An operator's desk on a travelling welding machine has a sloping sheet-steel face, 568 mm long down its 8.5 degree slope and 489 mm wide, with a control panel rising at its upper end. A writing surface is to be welded onto that face for papers, a gauge and a resting hand, 100 N in all. Hot grains of slag may land on it. Six are needed a year.

Slag and welding rule out plastic or wood, so the surface is painted S235 sheet, 2 mm thick. It is folded into a shallow inverted tray, 555 × 480 mm and 16 mm high.

The two folded lips run along the 555 mm sides. They stand on the desk's face, give a straight edge to weld and stiffen the sheet. About 6.5 mm stays free at each end of the slope and 4.5 mm at each side, enough for the weld and for the bend where the panel rises.

Between the lips the sheet spans 476 mm. Treated as a simple strip 480 mm wide, it sags about 3 mm under 100 N in the middle, with 37 MPa. That is acceptable for writing, but the surface isn't a step.

The short ends stay open, so two bends finish the piece.

CAD program (FreeCAD, mm):

```python
"""Desk top."""

import FreeCAD as App
import Part
from FreeCAD import Vector

DESK_TOP = (555, 480, 16)
SHEET = 2


def rounded_block(length, width, height, radius):
    """Block standing on z = 0, centred in x and y, with its two long top edges rounded."""
    block = Part.makeBox(length, width, height, Vector(-length / 2, -width / 2, 0))
    edges = [
        e for e in block.Edges
        if abs(e.CenterOfMass.z - height) < 0.01 and abs(abs(e.CenterOfMass.y) - width / 2) < 0.01
    ]
    return block.makeFillet(radius, edges)


def folded(length, width, height, t):
    """Bent sheet, open below: the inside radius is one thickness."""
    outside = rounded_block(length, width, height, 2 * t)
    inside = rounded_block(length, width - 2 * t, height - t, t)
    return outside.cut(inside)


length, width, height = DESK_TOP
top = folded(length, width, height, SHEET)

result = top
Part.show(result)
```
